Three cables hang in a U between a robot's fixed bed and a carriage that rises 60 mm, and this piece holds the clip at the fixed end. The clip's seat is upright and faces forward, with an M5 screw 125 mm above the bed; the U hangs in front of it, 42 mm in radius and 13 mm wide, with its middle 14.5 mm to one side of that screw, and its lowest cable comes down to 10 mm above the bed. The bed is 10 mm steel and ends 8 mm behind the seat, with a moving motor just beyond; the cables pull with up to 20 N, and 300 are needed a year.

There is almost no bed behind the seat, so the foot has to turn forward, under the hanging cables. An angle bent from 3 mm S235 does this in one piece. It is 30 mm wide and 133 mm high, and its back stays within the bed's edge.

The foot is 40 mm long, with two 5.5 mm holes for M5 screws in line. The screws stand beside the cables, so only the 3 mm sheet lies under them, about 7 mm below the lowest.

At 20 N the upright bends by 20 × 125³ / (3 × 210,000 × 67.5) = 0.9 mm, which a cable clip does not notice. Its plain front face also guides the U as it rolls. The clip's hole is tapped M5 in the sheet, so no nut is needed on the motor's side.

The part in FreeCAD (millimetres):

```python
"""Loop stand. On the bed; it bears the clip at the loop's fixed end, and the loop rolls on its face.

Drawn where it stands in the robot: z = 0 is the floor, the bed's top is at z = 71, x = y = 0 is the robot's middle, and the front is -y."""

import math

import FreeCAD as App
import Part
from FreeCAD import Vector

CLEARANCE, BASE_T = 25, 6
BASE_TOP = CLEARANCE + BASE_T
PLATE, SHEET = 10, 3
TUBE = 30
BED_Z = BASE_TOP + TUBE
BED_TOP = BED_Z + PLATE
STROKE = 60
SMALL_CLIP = 13
P_CLIP_T = 1.4
P_CLIP_REACH = 8
LOOP_X, LOOP_Y, LOOP_R, LOOP_Z = 72, -104, 42, 127
LOOP_BRACKET_W, LOOP_CLIPS_Z = 30, (LOOP_Z + 7, LOOP_Z + STROKE + 9)  # on the carriage, on the bed
XZ = App.Placement(Vector(0, 0, 0), App.Rotation(Vector(1, 0, 0), 90))
CLEAR = {3: 3.4, 4: 4.5, 5: 5.5, 6: 6.6, 8: 9, 10: 11}  # ISO 273 medium


def square(dx, dy, about=(0, 0)):
    """The corners of a bolt pattern; two points where one side is 0."""
    return sorted({(about[0] + i * dx / 2, about[1] + j * dy / 2) for i in (-1, 1) for j in (-1, 1)})


# Where a P-clip's screw enters what it stands on.
STAND_SEAT = Vector(LOOP_X + SMALL_CLIP / 2 + P_CLIP_REACH, LOOP_Y + LOOP_R + SMALL_CLIP / 2 + P_CLIP_T, LOOP_CLIPS_Z[1])
STAND_BOLTS = square(0, 14, (STAND_SEAT.x + 1, STAND_SEAT.y - 21))


def bore(part, points, d, z, depth, plane=App.Placement()):
    """Holes in the part in hand, from z downward along the plane's normal."""
    for x, y in points:
        hole = Part.makeCylinder(d / 2, depth, Vector(x, y, z - depth))
        part = part.cut(hole.transformed(plane.toMatrix()))
    return part


def folded(x, t, top, corner, end):
    """The section of a bent sheet, from the corners of its middle line; the inside radius is one thickness."""
    y, z = corner
    bend_y, bend_z = y - 1.5 * t, z + 1.5 * t

    def on_bend(r, angle):
        a = math.radians(angle)
        return Vector(x, bend_y + r * math.cos(a), bend_z + r * math.sin(a))

    outer = [on_bend(2 * t, a) for a in (0, -45, -90)]
    inner = [on_bend(t, a) for a in (-90, -45, 0)]
    top_outer, top_inner = Vector(x, y + t / 2, top[1]), Vector(x, y - t / 2, top[1])
    end_outer, end_inner = Vector(x, end[0], z - t / 2), Vector(x, end[0], z + t / 2)
    edges = [
        Part.LineSegment(top_outer, outer[0]).toShape(),
        Part.Arc(*outer).toShape(),
        Part.LineSegment(outer[2], end_outer).toShape(),
        Part.LineSegment(end_outer, end_inner).toShape(),
        Part.LineSegment(end_inner, inner[0]).toShape(),
        Part.Arc(*inner).toShape(),
        Part.LineSegment(inner[2], top_inner).toShape(),
        Part.LineSegment(top_inner, top_outer).toShape(),
    ]
    return Part.Face(Part.Wire(edges))


(x, y, z), foot = STAND_SEAT, BED_TOP + SHEET / 2
section = folded(x - 6 - LOOP_BRACKET_W / 2, SHEET, (y + SHEET / 2, z + 8), (y + SHEET / 2, foot), (STAND_BOLTS[0][1] - 9, foot))
stand = section.extrude(Vector(LOOP_BRACKET_W, 0, 0))
stand = bore(stand, STAND_BOLTS, CLEAR[5], BED_TOP + SHEET, SHEET)
stand = bore(stand, [(x, z)], 5, -y, SHEET, XZ)

result = stand
Part.show(result)
```
